- Four bars along a spinning rotor hold a wafer cassette by its corners. It is slid in by hand from the front.
- A front ring and a back plate, both 316L, 8 mm thick and 330 mm across, stand 192 mm apart. The bars join them rigidly.
- The inner corners that guide the cassette lie, from the rotor's axis, at 117.25 mm to either side and 82.2 mm up, and at 64.75 mm to either side and 122 mm down. Play is included.
- Each bar must guide at least 4 mm of both faces at its corner, and catch a cassette that comes in a few millimetres off.
- Speed: up to 1,800 rpm. The cassette's walls then press outward on each bar with about 0.275 × 188.5² × 0.1 = 980 N.
- Ultrapure water, then nitrogen at up to 95 °C. No rust, no particles.
- 800 bars a year.

At 1,800 rpm a bar's own weight loads it more than the cassette does: 0.53 kg × 188.5² × 0.148 m = 2,800 N, against 980 N. So it has to be stiff for its weight, and well held at both ends.

- **Section:** 20 mm square 316L with a 7 mm rebate milled along it, which guides both faces of the cassette's corner. The far edge has a 4 mm chamfer. I estimate 91 N/mm² in bending, still to be tested.
- **Ends:** tenons, 7 mm long and cut from a 16 mm square, stand in mortises of ring and plate. Their shoulders set the 192 mm, and they end 1 mm below the outer faces, which leaves room for the weld.
- **Lead-in:** a 60° cone, 19 mm across at the front end, opens the rebate by up to 6 mm a side and runs out after 10 mm.
- **One shape:** the rebate is symmetrical about its corner, so the same bar, turned by 90° each time, serves all four places.

The part in FreeCAD (millimetres):

```python
"""Cassette support. The origin lies in its rebate's corner, level with the front shoulder, and z points to the rotor's front. Its tenons stand in the mortises of plate and ring; a cone leads the cassette's corner in."""

import math

import FreeCAD as App
import Part
from FreeCAD import Vector

UP = Vector(0, 0, 1)
ROTOR_T = 8
ROTOR_FRONT_D = 108
ROTOR_BACK_D = 308
BAR_D = ROTOR_FRONT_D + ROTOR_T
BAR_L = ROTOR_BACK_D - BAR_D
SUPPORT, REBATE, SHOULDER, TENON_L = 20, 7, 4, ROTOR_T - 1
LEAD_IN = 19
LEAD_ANGLE = 30

tenon = SUPPORT - SHOULDER
length = BAR_L + 2 * TENON_L
bottom = -BAR_L - TENON_L

bar = Part.makeBox(SUPPORT, SUPPORT, BAR_L, Vector(-REBATE, -REBATE, -BAR_L))
outer = SUPPORT - REBATE
corner = [e for e in bar.Edges if e.CenterOfMass.x + e.CenterOfMass.y > 2 * outer - 0.01]
bar = bar.makeChamfer(SHOULDER, corner)
tenons = Part.makeBox(tenon, tenon, length, Vector(-REBATE, -REBATE, bottom))
support = bar.fuse(tenons).removeSplitter()

lead_h = LEAD_IN / 2 / math.tan(math.radians(LEAD_ANGLE))
tip = Vector(-REBATE / 2, -REBATE / 2, TENON_L - lead_h)
lead_in = Part.makeCone(0, LEAD_IN / 2, lead_h, tip)
lead_in.rotate(tip, UP, 180)  # the cone's seam lies in the open rebate
rebate = Part.makeBox(SUPPORT, SUPPORT, length, Vector(-SUPPORT, -SUPPORT, bottom))

result = support.cut(rebate).cut(lead_in).removeSplitter()
Part.show(result)
```
